A straight stem links the thumb button of a hand pipette to the carrier that does the dosing. It moves up to 8.8 mm a press. Heights are in mm from the top of the carrier's boss.

- Carrier: an acetal boss, 7 across, holds the stem's lowest 7 mm.
- Collar: acetal, gripping from height 50.7 to 53.7 with a 3.96 bore. A return spring pushes it up with as much as 6.5 N, which the stem passes to the carrier.
- Button: ABS with a bore that narrows from 4.03 mm at height 53.7 to 3.91 mm at 60.7, where it bottoms on the stem's end. Its front corners are 17 from the stem's axis.
- On the way the stem passes a 4.3 hole in the housing, and a dial ring turns 2.5 behind its axis.

Users may press with 25 N anywhere on the button. The stem must not come loose at either end, and the handle is wiped with alcohol. Quantity: 5,000 a year.

A press on one of the button's front corners is the worst load: 25 x 17 = 425 N mm. On a 4 mm stem that is 32 x 425 / (π x 4³) = 68 MPa, too close to the limit for acetal but light work for steel. Stainless 303 resists the wiping and cuts freely. The stem is turned from 4 mm bright bar, so its long outside needs no cutting.

Four millimetres also suits the room: 0.15 mm all round in the housing's hole and 0.5 mm to the dial ring.

The carrier is moulded round the lowest 7 mm. A groove there, 1.5 mm wide and 3 mm across at its floor, locks the stem against the return spring: 6.5 / (π/4 x (4² - 3²)) = 1.2 MPa on the plastic. Even if the whole 425 N mm reached the groove, it would see 160 MPa.

Collar and button are pressed on at the top. A plain stem can't be trusted to hold the button: only the upper 5 mm of the bore is tighter than a 4 mm stem, by 0.08 mm at most, and ABS slackens under lasting strain. So knurls are rolled at both ends in the lathe. A straight one from height 50.7 to 60.7, 4.10 to 4.15 mm across its crests, bites into both bores and still passes the housing's 4.3 hole. It has 25 teeth, 0.5 mm apart, and is 3.76 mm across its roots, where the worst press makes 32 x 425 / (π x 3.76³) = 81 MPa, still light work for steel. Another like it, from 1 to 7 mm below the boss's top, keeps the stem from turning in the carrier. Both ends have 0.5 mm chamfers, and the top one leads into the bores.

The model, in CadQuery:

```python
"""Stem. Knurled and grooved below z = 0, where the carrier is moulded round it; knurled at the top for collar and button"""

import cadquery as cq

PITCH = 1
IDLE = 1.8
SETTING = 4
STROKE = IDLE + SETTING * PITCH
STEM_D = 4
STEM_TAIL = 7
COLLAR_Z = 178
COLLAR_H = 13
BUTTON_GRIP = 7
PAWL_END = 104
CARRIER_H = 20
CARRIER_BOSS = 7.5
CARRIER_Z = PAWL_END + STROKE
STEM_Z = CARRIER_Z + CARRIER_H + CARRIER_BOSS
STEM_L = COLLAR_Z + COLLAR_H + BUTTON_GRIP - STEM_Z
ANCHOR_Z, ANCHOR_W, ANCHOR_D = -5, 1.5, 3
COLLAR_GRIP = 3
KNURL_D, KNURL_DEPTH, KNURL_TEETH = 4.12, 0.18, 25  # KNURL_D is across the crests, 4.10 to 4.15
KNURL_L = BUTTON_GRIP + COLLAR_GRIP
TAIL_PLAIN = 1  # from the boss's top to the lower knurl

r, crest = STEM_D / 2, KNURL_D / 2
stem = (
    cq.Workplane("XZ")
    .polyline([
        (0, -STEM_TAIL),
        (crest - 0.5, -STEM_TAIL),
        (crest, 0.5 - STEM_TAIL),
        (crest, ANCHOR_Z),
        (ANCHOR_D / 2, ANCHOR_Z),
        (ANCHOR_D / 2, ANCHOR_Z + ANCHOR_W),
        (crest, ANCHOR_Z + ANCHOR_W),
        (crest, -TAIL_PLAIN),
        (r, -TAIL_PLAIN),
        (r, STEM_L - KNURL_L),
        (crest, STEM_L - KNURL_L),
        (crest, STEM_L - 0.5),
        (crest - 0.5, STEM_L),
        (0, STEM_L),
    ])
    .close()
    .revolve(360, (0, 0, 0), (0, 1, 0))
)

# Gaps between the knurls' teeth
for start, length in ((-STEM_TAIL, STEM_TAIL - TAIL_PLAIN), (STEM_L - KNURL_L, KNURL_L)):
    gaps = (
        cq.Workplane("XY", origin=(0, 0, start))
        .polarArray(crest, 180 / KNURL_TEETH, 360, KNURL_TEETH)
        .polygon(4, 2 * KNURL_DEPTH)
        .extrude(length)
    )
    stem = stem.cut(gaps)

result = stem
```
